A motor driver board, 120 x 86 mm, stands 5 mm off an aluminium mounting plate. Its power transistors sit in a row along the board and must shed their heat into that plate.

With the board's middle as datum:
- The row is centred 12 mm up.
- A soft heat pad, 92 x 20 mm and 2.5 mm thick, touches the board under the row. It works when squeezed by 10 to 30 %.
- Two round standoffs, 4.2 mm across, stand at 55 mm either side, also 12 mm up.
- The new part fills the rest of the gap. It should need no fastening of its own and must stay put on a shaking mower.
- 600 a year.

Pad material conducts far worse than metal, so as much of the 5 mm as possible should be aluminium. A 3 mm plate leaves 2 mm for the pad, which squeezes it by a fifth, in the middle of its range. Filling the whole gap with pad would make the poor conductor 2.5 times as thick.

I laser-cut it from 5052-H32 sheet and tumble it, since a burr would hold it off the mounting plate. It has no coating, which would only slow the heat.

At 24 mm it is a little wider than the pad, so the pad's whole face is backed. It is 122 mm long, to reach past both standoffs. Two 4.5 mm holes drop over them and locate it, and the squeezed pad presses it flat. It needs no screws.

CAD program (OpenSCAD, mm):

```openscad
// Heat spreader. Fills the gap under a driver's transistors; two of the board's standoffs locate it

$fn = 96;

CLEAR_M4 = 4.5;  // clearance hole
FET_V = 12;
DRIVER_HOLES = [for (u = [-55, 55]) [u, FET_V]];
SPREADER_W = 122;
SPREADER_H = 24;
SPREADER_T = 3;

module rounded_rectangle(w, h, r) {
    offset(r) square([w - 2 * r, h - 2 * r], center = true);
}

module spreader() {
    linear_extrude(SPREADER_T)
        difference() {
            translate([0, FET_V]) rounded_rectangle(SPREADER_W, SPREADER_H, 3);
            for (p = DRIVER_HOLES)
                translate(p) circle(d = CLEAR_M4);
        }
}

spreader();
```
